We need one small spring that keeps two things shut on a school robot: a twist-off top plate and a drawer. Each has two.

Take the spring's screw on its seat as datum. It is a 2.2 mm screw with a 4.2 mm head, and ribs 8.3 mm apart stand beside it. The top plate's seat is a flat that runs on under the whole spring; the drawer's is a boss 5.4 mm across. Each moving part carries a nub that travels toward the screw as it opens:
- top plate: nub's tip 22.1 mm from the screw and 3.85 mm above the seat when shut
- drawer: 21.7 mm and 4.45 mm

The top plate needs at least 10 N of spring force as its nub passes. Closing should feel lighter than opening. Expect daily use for years, in dry rooms. Yearly need: 60,000.

A bent strip does this in one piece, and 60,000 a year suits a stamping tool. Hard 301 stainless needs no plating or later heat treatment.

The strip is 0.5 x 8 mm, so the ribs keep it from turning on its single screw. From a flat ear it climbs at 18 degrees to a crest 19.2 mm out and 5.05 mm high, then falls at 40 degrees. The shut nub sits beyond the crest. Opening, it meets the steep side; closing, it rides up the gentle one.

The top plate's nub presses the crest toward the seat by 5.05 − 3.85 = 1.2 mm, the drawer's by 0.6. The top plate's seat backs the ear as far as its bend, 4.5 mm from the screw, which leaves a lever of 14.7 mm to the crest. The ear can bow up only in the 2.4 mm between the screw's head and the bend. So the stiffness is 3 × 193,000 × 0.083/(14.7² × (14.7 + 0.75 × 2.4)) = 13.5 N/mm, and the plate gets about 16 N. The stress is then 16 × 14.7/0.333 = 710 MPa, which full-hard 301 stands, as it yields at about 965 MPa.

Both bends have a 2 mm inside radius, four times the thickness, so that the hard strip doesn't crack.

The part in CadQuery (millimetres):

```python
"""Detent leaf."""

import cadquery as cq
from math import cos, radians, sin

SMALL_CLEAR = 2.4
LEAF_EAR = 4
LEAF_R = 2
DETENT_T, DETENT_W, DETENT_RUNS, DETENT_BENDS = 0.5, 8, (8.5, 14, 3.5), (18, -58)


def polar(r, angle, centre=(0, 0)):
    return centre[0] + r * cos(radians(angle)), centre[1] + r * sin(radians(angle))


def bent_strip(start, runs, bends, radius, t):
    """Side view of a strip: its underside starts along +x, and bends up for a positive angle."""
    s = cq.Workplane("XZ").moveTo(*start)
    at, way = start, 0
    there = zip(runs, (*bends, 0))
    back = zip(reversed(runs), (*(-bend for bend in reversed(bends)), 0))
    # out along the underside, back along the top
    for side in (there, back):
        for run, bend in side:
            at = polar(run, way, at)
            s = s.lineTo(*at)
            if bend:
                turn = 1 if bend > 0 else -1
                r = radius + t if bend > 0 else radius
                centre = polar(r, way + 90 * turn, at)
                mid, at = (polar(r, way - 90 * turn + bend * f, centre) for f in (0.5, 1))
                s = s.threePointArc(mid, at)
                way += bend
        at = polar(t, way + 90, at)
        s = s.lineTo(*at)
        way += 180
    return s.close()


t = DETENT_T
width = DETENT_W
runs = DETENT_RUNS
bends = DETENT_BENDS

leaf = bent_strip((-LEAF_EAR, 0), runs, bends, LEAF_R, t).extrude(width / 2, both=True)
result = leaf.cut(cq.Workplane("XY").circle(SMALL_CLEAR / 2).extrude(t))
```
